- Two rear castors of a 470 kg loaded vehicle share this part, which rocks so that both stay on an uneven floor.
- Datum: the pivot's axis, 80 mm above the floor, pointing along the vehicle.
- Pivot: two flanged dry bushes, 28 mm outside, each 10 mm deep in its seat.
- Motion: 3 degrees each way, ended by a fixed soft sleeve, 25 mm across, 55 mm to one side at pivot height.
- Castors: swivel axes 190 mm to each side. Each hangs from a welded steel shelf, 88 mm square, whose top is 35 mm above the pivot. The castors trail by 25 mm and sweep a radius of 68 mm below that.
- A floor plate lies 42 mm below the pivot, out to 112 mm each side. The skin is about 85 mm above.
- Load: 0.6 kN a castor at rest; allow 2 kN on one, its rating.
- 200 needed a year.

I cut the beam by laser from 20 mm S235 plate. Two bushes set 10 mm deep from each side just fill that thickness. The bush seat is bored after the shelves are welded on, so that it stays round and square.

The outline follows its neighbours. The middle is a deep body round the pivot, from 28 below to 70 above. It ends at 112 mm each side, 10 mm short of the turning castors. From there slimmer arms run out above the shelves to 230 mm. The weakest place is this step, where the arm is about 30 mm high. With the castor trailing outward, 2,000 N × 103 mm over 2,960 mm³ is 70 MPa.

The stop needs no machining. A 30.8 mm laser-cut hole round the 25 mm sleeve leaves 2.9 mm each way, which at 55 mm from the pivot is 3 degrees. The body's underside still clears the floor plate by about 9 mm at full swing.

The part in build123d (millimetres):

```python
"""End beam."""

import math
from build123d import *

TONGUE_X = 112
AXLE_Z = 80
ARM_T = 20
SWING = 3
BUSH_D = 28
BUFFER_AT = 55
BUFFER_D = 25
BUFFER_HOLE = round(BUFFER_D + 2 * BUFFER_AT * math.sin(math.radians(SWING)), 1)
CASTOR_X = 190
CASTOR_H = 105
SHELF = 80
SHELF_T = 10
UP = (Align.CENTER, Align.CENTER, Align.MIN)
DOWN = (Align.CENTER, Align.CENTER, Align.MAX)


def mirrored(half):
    """A whole outline from its right half."""
    return [*half, *[(-p[0], *p[1:]) for p in reversed(half)]]


def outline(points, plane=Plane.XY):
    """A sketch through corners (x, y) or (x, y, radius)."""
    area = sum(a[0] * b[1] - a[1] * b[0] for a, b in zip(points, [*points[1:], points[0]]))
    with BuildSketch(plane) as sketch:
        Polygon(*[p[:2] for p in (points if area > 0 else points[::-1])], align=None)
        for p in points:
            if len(p) > 2 and p[2]:
                fillet(sketch.vertices().sort_by_distance((*p[:2], 0))[0], p[2])
    return sketch.sketch


def holes(places, diameter, top=0, depth=None):
    """Holes along z: through, or blind from the face at z = top."""
    with Locations(*[(x, y, top) for x, y in places]):
        if depth:
            Cylinder(diameter / 2, abs(depth), align=DOWN if depth > 0 else UP, mode=Mode.SUBTRACT)
        else:
            Hole(diameter / 2)


ARM_UNDER = CASTOR_H + SHELF_T


def arm_holes():
    holes([(0, 0)], BUSH_D)
    holes([(BUFFER_AT, 0)], BUFFER_HOLE)


def bush_lead_ins(arm):
    chamfer([e for e in arm.edges().filter_by(GeomType.CIRCLE) if abs(e.radius - BUSH_D / 2) < 0.01], 1)


tip, under = CASTOR_X + SHELF / 2, ARM_UNDER - AXLE_Z
with BuildPart() as beam:
    extrude(outline(mirrored([(TONGUE_X - 15, -28, 15), (TONGUE_X, under, 10), (tip, under), (tip, under + 18, 8), (60, under + 35, 60)])), ARM_T)
    arm_holes()
    bush_lead_ins(beam)

result = beam.part
```
